Ahead of the fine filter in a robot vacuum's bin stands a coarse one: a 200 micron polyester mesh, 0.3 mm thick. It needs a stiff surround that the owner can pull up, rinse and push back.

The bin is 126.4 mm wide inside at its floor and 128 at the rim, and 46.5 high under its cover. Ribs in front of the filter reach up to 4 mm in from each side and 2.5 up from the floor. A foam seal stands behind those ribs, 3.3 mm away at the floor and 3.7 at their tops.

If the mesh clogs, the fan pulls on it with about 800 Pa, some 5 N in all, toward the seal. Fluff and hair collect on the front. Leave as much mesh open as you can. 50,000 a year.

Rinsing and a thin, floppy mesh suggest moulding the surround straight onto it: no glue to soften and no gap at the edge. I use polypropylene, which takes up hardly any water and bends without cracking when it is pulled out.

The frame is 3 mm thick and slides into the slot of 3.3 to 3.7 mm. It is 126 wide at the bottom and 127.6 at the top, so it follows the bin's taper and only fits snugly when it is fully down. At 46.4 high it ends just under the cover.

Three windows of 37 by 38.4 mm leave the mesh open, with bars of 3 between them. A clogged window then pulls with 37 × 38.4 × 0.0008 = 1.1 N, and the bars keep the mesh from bellying. The border is at least 4 wide. It covers the bin's ribs, and buries the mesh's edge by 2 mm or more.

CAD program (CadQuery, mm):

```python
"""Mesh frame."""

import math
import cadquery as cq

WALL = 2
FLOOR_TOP = 12.5
BIN_TOP = 61
BIN_DRAFT = 1
MESH_T = 3
FILTER_Z, FILTER_HALF = (FLOOR_TOP + WALL, BIN_TOP - 0.1), 63


def slope(height, draft):
    return abs(height) * math.tan(math.radians(draft))


FILTER_H = FILTER_Z[1] - FILTER_Z[0]


def filter_corners(inset=0, lower=0):
    """In a filter's own plane, about its middle; they follow the bin's draft."""
    low, wide, high = FILTER_HALF - inset, FILTER_HALF + slope(FILTER_H, BIN_DRAFT) - inset, FILTER_H / 2 - lower
    return [(-low, -high), (low, -high), (wide, high), (-wide, high)]


def make_mesh():
    return (
        cq.Workplane("XY", origin=(0, 0, MESH_T / 2 - 0.15))
        .polyline(filter_corners(2, 2))
        .close()
        .extrude(0.3)
    )


frame = cq.Workplane("XY").polyline(filter_corners()).close().extrude(MESH_T)

windows = (
    cq.Workplane("XY")
    .rarray(40, 1, 3, 1)
    .rect(37, FILTER_H - 8)
    .extrude(MESH_T)
    .edges("|Z")
    .fillet(2)
)

result = frame.cut(windows).cut(make_mesh())
```
